We need the light-giving cover under a show drone, 70,000 a year. LEDs at z 56 (mm above the floor) shine down into it, and the audience should see an evenly glowing body from below and from the side.

It hangs from the frame's deck at z 60. There it fits round a spigot of R36.85 that reaches down to z 57.4. Four spring hooks, each 12° of arc on the diagonals, have barbs of R36.25 at z 53. It must come off by hand, without tools.

Inside, leave room for a board of R31 at z 21.5 and an aerial plate whose corners reach R27.2 at z 7.5. Outside, blade tips pass at R42.7, at z 49. A hard landing lowers the craft by 4.8 mm.

The rotors draw cooling air up through this space. Rain that gets in must leave again. Sunlight, dew and wet grass are normal.

Blades outside and a board inside leave a band between R31 and R42.7, so the cup is a plain round shell: R37.8 at its rim, R35.8 toward the foot. That taper is also the mould's draft.

Injection-moulded polypropylene in a UV-stable, diffusing grade suits it. It spreads the light in a 0.8 mm wall, and it is flexible enough for a snap. An 11 mm corner radius carries the glow round from side to the floor's edge. The rest of the floor needs light of its own: the board of R31 fills three quarters of the cup's section and keeps the LEDs' direct light off nearly all of the flat floor. The board's designer is therefore asked for more of these LEDs on its underside, 15 mm above the cup's floor, at most 15 mm apart and out to R25, where the corner begins. Without them the floor misses the even glow. The two aerials will still shade a strip each, 14 and 6 mm wide, which the eye can hardly make out from 50 m.

The floor is at z 5.5, which leaves 0.7 mm in the hard landing. Eight 5 mm holes in it let air in and water out.

A bead of R35.7 runs inside at z 53.9. The barbs reach 0.55 mm behind it. It is ramped both ways, so the cup strips off its core without slides and pulls off the hooks by hand. A 5 mm wide notch in the rim gives a fingernail its start.

The model, in build123d:

```python
"""Lamp cup."""

import functools
import math
from build123d import *

SKIRT_Z = 60
DRAFT = 1
CUP_R, CUP_FOOT_R, CUP_BOTTOM, CUP_CORNER, CUP_WALL = 37.8, 35.8, 5.5, 11, 0.8
VENTS, VENT_D, VENT_R = 8, 5, 16  # in its floor
BEAD_Z, BEAD_R, BEAD_RAMP = 53.9, 35.7, 35  # the bead that the hooks catch; both lean by the ramp, so that it strips off its core and pulls off by hand


def bent(points, closed=False):
    """Lines through (u, v) points; a third number rounds that corner."""
    spots, edges, ends = [Vector(*p[:2]) for p in points], [], []
    for k, (p, here) in enumerate(zip(points, spots)):
        if len(p) < 3:
            ends.append((here, here))
            continue
        back, on = (spots[k - 1] - here).normalized(), (spots[(k + 1) % len(spots)] - here).normalized()
        half = math.acos(back.dot(on)) / 2
        ends.append((here + back * (p[2] / math.tan(half)), here + on * (p[2] / math.tan(half))))
        edges.append(Edge.make_three_point_arc(ends[-1][0], here + (back + on).normalized() * (p[2] / math.sin(half) - p[2]), ends[-1][1]))
    edges += [Edge.make_line(a[1], b[0]) for a, b in zip(ends, ends[1:] + ends[:closed])]
    return Wire(edges)


def outline(points, plane=Plane.XY):
    return plane * Face(bent(points, closed=True))


def lean(height, angle=DRAFT):
    return abs(height) * math.tan(math.radians(angle))


def turned(points, arc=360):
    """An (r, z) outline turned about z; less than a full turn lies evenly about +x."""
    return Solid.revolve(outline(points, Plane.XZ), arc, Axis.Z).rotate(Axis.Z, -arc / 2 if arc < 360 else 0)


def tapered(face, direction, draft):
    """A face drawn out and narrowed by the draft."""
    face = face if face.normal_at().dot(Vector(direction)) > 0 else -face
    return Solid.extrude_taper(face, direction, draft) if draft else Solid.extrude(face, direction)


def rib(x0, x1, y0, y1, root, tip, draft=0.5, r=0):
    """A block along z with these sizes at its root, narrowing to its tip; r rounds its corners."""
    corners = [(x, y, r) if r else (x, y) for x, y in ((x0, y0), (x1, y0), (x1, y1), (x0, y1))]
    return tapered(outline(corners, Plane.XY.offset(root)), (0, 0, tip - root), draft)


def cup_profile(wall=0):
    return [(0, CUP_BOTTOM + wall), (CUP_FOOT_R - wall, CUP_BOTTOM + wall, CUP_CORNER - wall), (CUP_R - wall, SKIRT_Z), (0, SKIRT_Z)]


@functools.cache
def make_lamp_cup():
    with BuildPart() as cup:
        add(turned(cup_profile()))
        add(turned(cup_profile(CUP_WALL)), mode=Mode.SUBTRACT)
        # Vents, which also drain it: the rotors' suction draws cooling air in through them
        with BuildSketch():
            with PolarLocations(VENT_R, VENTS):
                Circle(VENT_D / 2)
        extrude(amount=CUP_BOTTOM + CUP_WALL + 1, mode=Mode.SUBTRACT)
        # Bead for the frame's hooks, and a notch to start it off by
        add(turned([(BEAD_R + 1.3, BEAD_Z + 2.9), (BEAD_R, BEAD_Z + 0.5), (BEAD_R, BEAD_Z), (BEAD_R + 1.3, BEAD_Z - 1.3 / lean(1, BEAD_RAMP))]))
        add(rib(BEAD_R, CUP_R + 1, -2.5, 2.5, SKIRT_Z + 1, SKIRT_Z - 0.8, 3), mode=Mode.SUBTRACT)
    return cup.part


result = make_lamp_cup()
```
